So that the tool on a small air cylinder cannot turn, a piece outside the body ties the 3.96 mm piston rod to a parallel 2.9 mm guide rod, 9 mm to one side. Taking the piston rod's axis and the body's front face as datum, it must stay within 12 mm to each side and 7.5 mm up and down, and between 0.8 and 10.5 mm ahead of the face; its place along the plain piston rod is set at assembly. It passes on a twist of 0.02 N m and travels with the rod, so it should be light. Yearly need: 5,000.

The place along the rod is set at assembly, so the piece grips a plain rod by clamping. It is sawn from 6061-T6 flat bar and milled: 8 mm thick, 22 wide and 11 high, shifted 0.5 mm toward the guide rod to keep 1 mm of wall outside that hole.

Both holes, 4 and 3 mm, are reamed in one set-up, because a wrong pitch would make the guide rod bind. A 0.8 mm slit runs from the near edge through the rod's hole to 5.5 mm past its axis, which makes the jaws longer and softer.

An M3 screw 4.8 mm from the axis closes them. Its head sinks into the lower jaw and its thread is in the upper one. At 0.4 N m it pulls about 670 N; a tenth of that on the rod already holds 40 N mm against the 20 asked. A second M3 thread, above the guide rod, takes a set screw.

CAD program (OpenSCAD, mm):

```openscad
// End plate. x runs from its own front face toward the body, on the piston rod's axis; y points to the guide rod and z up.

$fn = 96;

BREAK = 0.2;  // broken edges
LEAD = 0.3;  // lead-in chamfers
M3 = [3, 0.5];
GUIDE_Y = 9;
GUIDE_D = 3;
ROD_D = 4;
PLATE_T = 8;
PLATE_W = 22;
PLATE_H = 11;
PLATE_R = 0.3;
PLATE_OFFSET = 0.5;
SLIT = 0.8;
SLIT_END = 5.5;  // runs on past the rod, so that the jaws spring shut without yielding
CLAMP_Y = -4.8;
CLAMP_HOLE = 3.4;
CLAMP_CBORE_D = 6;
CLAMP_HEAD_H = 3;
eps = 0.01;

module outline(inset = 0) {
    translate([PLATE_OFFSET, 0])
        offset(r = PLATE_R - inset)
            square([PLATE_W - 2 * PLATE_R, PLATE_H - 2 * PLATE_R], center = true);
}

module blank() {
    hull() {
        linear_extrude(PLATE_T) outline(BREAK);
        translate([0, 0, BREAK])
            linear_extrude(PLATE_T - 2 * BREAK) outline();
    }
}

// Through hole with a lead-in at both ends
module reamed_hole(d) {
    r = d / 2;
    rotate_extrude()
        polygon([
            [0, -eps],
            [r + LEAD + eps, -eps],
            [r, LEAD],
            [r, PLATE_T - LEAD],
            [r + LEAD + eps, PLATE_T + eps],
            [0, PLATE_T + eps]
        ]);
}

difference() {
    rotate([90, 0, 90]) blank();

    // Reamed holes for piston rod and guide rod
    rotate([90, 0, 90]) {
        reamed_hole(ROD_D);
        translate([GUIDE_Y, 0, 0]) reamed_hole(GUIDE_D);
    }

    // Slit from the near edge through the piston rod's hole
    translate([-eps, SLIT_END - PLATE_W, -SLIT / 2])
        cube([PLATE_T + 2 * eps, PLATE_W, SLIT]);

    // Threads in the upper half, for clamp screw and set screw
    for (y = [CLAMP_Y, GUIDE_Y])
        translate([PLATE_T / 2, y, 0])
            cylinder(d = M3[0], h = PLATE_H / 2 + eps);

    // The clamp screw's head and shank pass the lower jaw
    translate([PLATE_T / 2, CLAMP_Y, -PLATE_H / 2 - eps]) {
        cylinder(d = CLAMP_HOLE, h = PLATE_H / 2 + eps);
        cylinder(d = CLAMP_CBORE_D, h = CLAMP_HEAD_H + eps);
    }
}
```
